We need the impeller for a submerged sludge pump: at least 50 m³/h at 15 m of head, in abrasive slurry with stones up to 15 mm. It turns at 2,900 r/min, clockwise seen from the motor above, with 31 N m.

Measured down from the volute's roof, a flat wear plate with a 90 mm inlet lies at 58 mm. The volute's tongue stands 95 mm from the axis, and stones must pass between it and the impeller.

The shaft is 20 mm with a 6 × 6 × 20 key. Its shoulder lies 2 mm below the roof and locates the impeller's back; a spring-loaded shaft seal, 41 mm outside, also stands there. An M8 screw and a 32 mm washer hold it from below, and the shaft ends 31 mm below the roof. 40 a year.

Stones set the diameter: 95 - 15 leaves a radius of 80 mm. At 160 mm the tip runs at 24.3 m/s, for a shut-off head of about 30 m, which leaves room for the losses at 50 m³/h.

I leave the lower side open, because a second disc would give stones and fibres somewhere to lodge. Four vanes, 7 mm thick for wear, curve back from the direction of turning. They stand 48 mm below a 7 mm back disc and run 0.8 mm off the wear plate.

The hub is 42 mm across and 30 mm long, so its end stands 1 mm beyond the shaft and the washer clamps the hub. Between the vanes, a ring 24 mm wide stays open round it in the inlet. On the key, 31 N m gives 3.1 kN, about 89 MPa over its straight part.

Curved vanes on a disc suit investment casting in stainless 304. The ends are then faced, the bore reamed to 20 mm and the keyway broached. The vanes' lower edges are turned too, 55.2 mm from the finished back: as cast they can be half a millimetre out, and the disc as much out of flat, which would use up the 0.8 mm gap. So the vanes are cast 1.5 mm longer, to leave metal for this cut.

CAD program (build123d, mm):

```python
"""Impeller. The origin lies on the axis at its back, 2 mm below the volute's roof, and z points up to the motor.
VOLUTE_H and IMPELLER_TOP are measured from the volute's top face, 12 mm above its roof."""

from functools import cache
from build123d import *

VOLUTE_H = 70
IMPELLER_D, IMPELLER_TOP, IMPELLER_BACK, IMPELLER_HUB, IMPELLER_GAP, VANES, VANE_T = 160, -14, 7, (42, 30), 0.8, 4, 7
PUMP_SHAFT_D = 20
CUT = Mode.SUBTRACT


def rod(d, start, end):
    way = Vector(end) - Vector(start)
    return Solid.make_cylinder(d / 2, way.length, Plane(start, z_dir=way))


def block(x0, x1, y0, y1, z0, z1):
    return Solid.make_box(x1 - x0, y1 - y0, z1 - z0, Plane((x0, y0, z0)))


KEY = {6: (6, 3.5, 2.8), 8: (7, 4, 3.3), 12: (8, 5, 3.3), 14: (9, 5.5, 3.8)}  # DIN 6885: height, depth in the shaft, depth in the hub
IMPELLER_DEPTH = VOLUTE_H + IMPELLER_TOP - IMPELLER_GAP


def impeller_casting(stock=0):
    spine = Edge.make_three_point_arc(polar(30, 0), polar(57, 62), polar(IMPELLER_D / 2 - 4.5, 108))
    with BuildPart() as impeller:
        add([rod(IMPELLER_D, (0, 0, stock), (0, 0, -IMPELLER_BACK)), rod(IMPELLER_HUB[0], (0, 0, 0), (0, 0, -IMPELLER_HUB[1] - stock))])
        with BuildSketch(mode=Mode.PRIVATE) as vane:
            SlotArc(spine, VANE_T)
        with BuildSketch():
            with PolarLocations(0, VANES):
                add(vane.sketch)
        extrude(amount=-IMPELLER_DEPTH)  # as turned: stock adds nothing here, and the vanes are cast 1.5 mm longer
        floor = impeller.faces().filter_by(Plane.XY).filter_by_position(Axis.Z, -IMPELLER_BACK - 0.1, 0.1 - IMPELLER_BACK)[0]
        fillet([edge for wire in floor.inner_wires() for edge in wire.edges()], 0.8)
    return impeller.part


def keyed_bore(shaft, width):
    return [rod(shaft, (0, 0, -200), (0, 0, 200)), block(0, shaft / 2 + KEY[width][2], -width / 2, width / 2, -200, 200)]


@cache
def make_impeller():
    with BuildPart() as impeller:
        add(impeller_casting())
        add(keyed_bore(PUMP_SHAFT_D, 6), mode=CUT)
    return impeller.part


result = make_impeller()
```
